We need a front ring for the rover's wide-angle cameras. It shades the glass from low sun, guards its edge, and backs up the bond that holds the objective in its barrel.

Measure from the barrel's front end. The barrel is 42.0 mm across for 11 mm behind that end. The objective is 36 across and flush with the end; its clear glass is 30 across and bulges 2 forward. It sees 82° and nothing may enter that view. On the ground a soft push-on cap made for a 46 mm rim grips up to 11 behind the ring's front.

Conditions are vacuum, dust and hard sunlight, with 20 g at launch. Two cameras per rover make four rings a year.

Everything here is round, so the ring is turned from 6061 bar, then painted black against stray light. The bore is masked: paint would fill its gap of 0.05 to the barrel, and the bond would hold on paint alone.

A sleeve bored 42.1 slides 9 back over the barrel and is bonded there. Its outside is the cap's 46, which leaves a wall of almost 2. The whole ring is 16 long, so the cap grips on it alone.

In front a 7 mm lip turns inward. It opens at 33, so it covers 1.5 of the objective's rim all round and holds it even if its bond fails. The lip then flares to 43 at the front. A ray at 41° from the edge of the clear glass stands at radius 15 + 7 × tan 41° = 21.1 there, and the lip at 21.5, so the view stays free. The lip also stands 5 proud of the bulging glass, and a flat surface meets metal first.

The sun sets the lip's length. The edge of a lip only 3 long, flared to 37, would stand 1 over the glass's crown, 18.5 away, so the whole glass would be dark only while the sun is less than about 3° ahead of the glass's plane. With 7 the shade reaches about 10°. The view and the cap's 46 leave little room for more, so higher sun from ahead still falls on the glass.

The longer lip asks a change of the mast too. Its camera tilts until it looks straight down, and on the way a lip of 3 would clear the column's sloping top by only about 2. This one is 4 longer and would strike it, so the column's designer is asked to cut that top 4 lower. That gives the 2 back and still leaves 3 over the column's hollow.

The part in CadQuery (millimetres):

```python
"""Lens hood."""

import cadquery as cq

HOOD_D = 46

# Half the section, with its chamfers drawn in
result = (
    cq.Workplane("XZ")
    .polyline(
        [
            (42.1 / 2, -9 + 0.3),
            (42.1 / 2 + 0.3, -9),
            (HOOD_D / 2 - 0.3, -9),
            (HOOD_D / 2, -9 + 0.3),
            (HOOD_D / 2, 7 - 0.5),
            (HOOD_D / 2 - 0.5, 7),
            (43 / 2, 7),
            (33 / 2, 0),
            (42.1 / 2, 0),
        ]
    )
    .close()
    .revolve(360, (0, 0), (0, 1))
)
```
